Between a humanoid robot's left upper arm and forearm sits a hollow link that holds two drive modules, each 62 mm across and 60 long with a 48 mm spigot and six M3 threads on a 56.5 mm circle; this part is its body-side half, y < 0, measured from the elbow's centre with x forward, y left and z up. The elbow module lies along y with its shoulder at y = -30, and the twist module points down at x = -19 with its shoulder at z = -148.5, shared with the other half, whose M3 threads lie at (x, z) = (-40, -47), (-46, -80) and (4.5, -83), the first and last inside 5 mm hollow dowels. The link turns between fork ears at y = ±34 whose root is 37 mm from the axis, a turning sleeve, 72 mm in bore at its narrowest, surrounds its lowest 36.5 mm, a side cover needs M3 threads at (-36, -66) and (-9, -80) on y = -23, and each drive peaks at 50 N m; 400 are needed a year.

The two modules lie at right angles, and neither could enter a closed shell, so the link is parted at y = 0. This half keeps the elbow module's whole round seat. Its 50 N m then passes into one piece, at 50 / (6 × 0.02825) = 295 N a screw. The twist module's seat is shared, with three of its six screws here.

Investment casting in A356 suits the curved neck, with walls of 2.5 mm. The drum round the elbow module is 71 mm across and leaves 3.7 mm of wall, 1.5 mm clear of the fork's root. The neck's hollow opens into the drum, which lets the cable through.

The elbow's seat and spigot hole are cut from inside, in one set-up with the rim and dowel holes. Webs join the screw bosses to the walls. The second dowel hole is reamed 0.03 mm wider, to take up the error in their distance.

The model, in FreeCAD:

```python
"""Left elbow link inner."""

import math
import FreeCAD as App
import Part
from FreeCAD import Vector

GAP = 1  # between links that turn on each other
PILOT = 1.5  # depth to which an output flange enters its link
SEAT_STOCK, SEAT_PLAY = 0.5, 0.6  # cast on a module's seat and faced off; the faced round is so much wider than the module
LEAD = 0.4  # lead-in chamfer
ARM_WALL = 2.5
FAR = 600  # beyond any piece
SCREW = 3
PITCH = 0.5  # ISO 261
CLEAR = 3.4  # ISO 273 medium
CAP_HEAD = 5.5  # ISO 4762
SUNK_HEAD = 2.24  # ISO 10642, in diameters
X, Y, Z = Vector(1, 0, 0), Vector(0, 1, 0), Vector(0, 0, 1)

# The small joint module
DIA = 62
WALL = 3  # of the link that it is screwed to
SPIGOT = 48
CIRCLE = 56.5
NOSE = PILOT + GAP + WALL
CAST_NOSE = NOSE + SEAT_STOCK

TWIST_AT = Vector(-19, 0, -154)
HALF, BARREL = 34, 71  # half the fork's gap, barrel's diameter
HOLLOW_DOWEL, HOLLOW_DOWEL_LENGTH = 5, 5
DOWEL_PLAY = 0.03  # of a second dowel or a pivot between a link's halves, in its reamed seat
WEB_REACH = 22
ELBOW_ROWS = ((-6, -35, 14, -34, 34, 4), (-30, -45, 4, -34, 34, 3.4), (-54, -52, -5, -32.5, 32.5, 2.8), (-72, -56, 10, -35, 35, 2.3),
              (-92, -57.5, 19, -38, 38, 2.05), (-114, -57.5, 19.5, -38.5, 38.5, 2), (-154, -56.5, 18.5, -37.5, 37.5, 2))
ELBOW_INSET = 2.8
TIE_SEAT = 10
ELBOW_TIES = ((-40, -47, -1, HOLLOW_DOWEL), (-46, -80, -1, None), (4.5, -83, 1, HOLLOW_DOWEL + DOWEL_PLAY))  # x, z, the web's way along x, dowel hole
ELBOW_STUDS, ELBOW_STUD_LEVEL = ((-36, -66), (-9, -80)), 23


def block(x0, x1, y0, y1, z0, z1):
    return Part.makeBox(abs(x1 - x0), abs(y1 - y0), abs(z1 - z0), Vector(min(x0, x1), min(y0, y1), min(z0, z1)))


def post(d, at, way, length):
    return Part.makeCylinder(d / 2, length, at, way)


def revolved(profile, at, way, side=X):
    """A closed profile of (diameter, height), turned about the axis that runs this way from at."""
    points = [at + side * (d / 2) + way * h for d, h in profile]
    return Part.Face(Part.makePolygon(points + [points[0]])).revolve(at, way, 360)


def seat(d, at, way, depth):
    """A milled round with a lead-in."""
    return revolved([(0, 0), (d + 2 * LEAD, 0), (d, LEAD), (d, depth), (0, depth)], at, way)


def ream(d, at, way, depth):
    """A dowel hole."""
    core, end = d - 0.2, depth + 0.6
    return revolved([(0, 0), (d, 0), (d, depth), (core, depth), (core, end), (0, end + 0.3 * core)], at, way)


def sunk_hole(d, at, way, depth):
    head = SUNK_HEAD * d
    return [post(CLEAR, at, way, depth), revolved([(0, -0.2), (head, -0.2), (head, 0), (0, head / 2)], at, way)]


def tapped(d, at, way, engaged):
    """A blind thread for a screw that enters so far."""
    depth, core = round(engaged + 1.6 * PITCH, 1), d - PITCH
    end = depth + 1.6 * PITCH
    return revolved([(0, 0), (d, 0), (d, depth), (core, depth), (core, end), (0, end + 0.3 * core)], at, way)


def fair(rows, count):
    """So many rows at even steps, on curves that pass through the given rows and never overshoot them."""
    steps = [math.hypot(b[0] - a[0], max(abs(v - u) for u, v in zip(a[1:], b[1:]))) for a, b in zip(rows, rows[1:])]
    rates = [[(v - u) / h for u, v in zip(a, b)] for a, b, h in zip(rows, rows[1:], steps)]
    slopes = [rates[0], *([2 * p * q / (p + q) if p * q > 0 else 0 for p, q in zip(a, b)] for a, b in zip(rates, rates[1:])), rates[-1]]
    out = []
    for i in range(count):
        s, k = i * sum(steps) / (count - 1), 0
        while k < len(steps) - 1 and s > steps[k]:
            s, k = s - steps[k], k + 1
        t, h = s / steps[k], steps[k]
        out.append([(1 + 2 * t) * (1 - t) ** 2 * a + t * (1 - t) ** 2 * h * p + t * t * (3 - 2 * t) * b + t * t * (t - 1) * h * q
                    for a, b, p, q in zip(rows[k], rows[k + 1], slopes[k], slopes[k + 1])])
    return out


def lofted(rings, wall):
    """A smooth solid through level rings of points, drawn in by wall."""
    wires = []
    for k, ring in enumerate(rings):
        below, above, points = rings[max(k - 1, 0)], rings[min(k + 1, len(rings) - 1)], []
        for i, p in enumerate(ring):
            out = (ring[(i + 1) % len(ring)] - ring[i - 1]).cross(Z).normalize()
            rise = above[i] - below[i]
            points.append(p - out * (wall * min(math.hypot(1, rise.dot(out) / rise.z), 4)))
        curve = Part.BSplineCurve()
        curve.interpolate(Points=points, PeriodicFlag=True, Parameters=[float(i) for i in range(len(points) + 1)])
        wires.append(Part.Wire([curve.toShape()]))
    return Part.makeLoft(wires, True, False, False, 8)


def skin(rows, wall=0, count=20):
    """A limb through rows (z, x0, x1, y0, y1, n); n is how full the section is: 2 an ellipse, 6 nearly square."""
    rings = []
    turns = [math.radians(135 + 360 * k / 28) for k in range(28)]
    ways = [(math.cos(t), math.sin(t)) for t in turns]
    for z, x0, x1, y0, y1, n in fair(rows, count):
        ring = []
        for u, v in ways:
            r = (abs(u) ** n + abs(v) ** n) ** (-1 / n)
            ring.append(Vector((x0 + x1 + (x1 - x0) * u * r) / 2, (y0 + y1 + (y1 - y0) * v * r) / 2, z))
        rings.append(ring)
    return lofted(rings, wall)


def case_holes(at, out, x_dir, clock):
    """Countersunk holes in the wall that carries a housing, whose output face lies at this place and looks out."""
    holes = []
    for t in range(0, 360, 60):
        p = App.Rotation(out, t + clock).multVec(x_dir) * (CIRCLE / 2)
        holes += sunk_hole(SCREW, at + p - out * (PILOT + GAP), -out, WALL + SEAT_STOCK)
    return holes


def barrel():
    """A drum about the elbow's axis."""
    side = HALF - GAP
    return revolved([(0, side), (BARREL - 4, side), (BARREL, side - 2), (BARREL, -side), (0, -side)], Vector(), -Y)


def barrel_room():
    side, seat_at = HALF - GAP, HALF + PILOT - CAST_NOSE
    return revolved([(0, side + 1), (SPIGOT - 2, side + 1), (SPIGOT - 2, seat_at), (DIA + 1.6, seat_at),
                     (DIA + 1.6, -1), (0, -1)], Vector(), -Y)


def webbed_posts():
    """Bosses across the parting, thicker round the heads, each with a web that runs to the wall beside it."""
    posts, d = [], SCREW
    for x, z, way, dowel in ELBOW_TIES:
        posts.append(revolved([(0, -150), (2.3 * d, -150), (2.3 * d, TIE_SEAT - 4), (CAP_HEAD + 3.6, TIE_SEAT - 2),
                               (CAP_HEAD + 3.6, 150), (0, 150)], Vector(x, 0, z), -Y, X * way))
        posts.append(block(x, x + way * WEB_REACH, -140, 140, z - 0.8 * d, z + 0.8 * d))
    return posts


def tie_cuts(reach):
    cuts = []
    for x, z, way, dowel in ELBOW_TIES:
        at = Vector(x, 0, z)
        if dowel:
            cuts.append(ream(dowel, at, -Y, HOLLOW_DOWEL_LENGTH / 2 + 0.2))
        cuts.append(post(CLEAR, at, -Y, TIE_SEAT))
        cuts.append(post(CAP_HEAD + 0.6, at - Y * (TIE_SEAT + reach), Y, reach))
    return cuts


# Outer body, on its side of the parting
stud_spots = [Vector(x, -ELBOW_STUD_LEVEL, z) for x, z in ELBOW_STUDS]
neck = skin(ELBOW_ROWS, ELBOW_INSET).common(block(-FAR, FAR, -FAR, FAR, TWIST_AT.z + PILOT + GAP, FAR))
body = barrel().fuse(neck).common(block(-FAR, FAR, -FAR, 0, -FAR, FAR)).removeSplitter()

# What the core forms
studs = [post(14, spot + Y * 10, -Y, 40) for spot in stud_spots]
hollow = skin(ELBOW_ROWS, ELBOW_INSET + ARM_WALL).common(block(-FAR, FAR, -FAR, FAR, TWIST_AT.z + CAST_NOSE, -12))
hollow = hollow.cut(webbed_posts() + studs)
spigot_core = post(SPIGOT - 2, TWIST_AT + Z * (NOSE + 1), -Z, WALL + 2)

# What the cavity forms
recesses = [post(10, spot, -Y, 30) for spot in stud_spots]

# Faced seats, spigot holes and countersunk holes of the elbow module and the twist module
elbow_at = Vector(0, -HALF - PILOT, 0)
through = WALL + SEAT_STOCK
cuts = [post(DIA + SEAT_PLAY, elbow_at + Y * CAST_NOSE, -Y, SEAT_STOCK), seat(SPIGOT, elbow_at + Y * NOSE, -Y, through)]
cuts += case_holes(elbow_at, -Y, Z, -30)
cuts += tie_cuts(20)
cuts += [seat(SPIGOT, TWIST_AT + Z * (PILOT + GAP), Z, through), post(DIA + SEAT_PLAY, TWIST_AT + Z * NOSE, Z, SEAT_STOCK)]
cuts += case_holes(TWIST_AT, -Z, -Y, 60)
cuts += [tapped(SCREW, spot, Y, 6) for spot in stud_spots]

shell = body
for room in (hollow, barrel_room(), spigot_core):
    shell = shell.cut(room)
shell = shell.cut(recesses).removeSplitter()
result = shell.cut(cuts).removeSplitter()
Part.show(result)
```
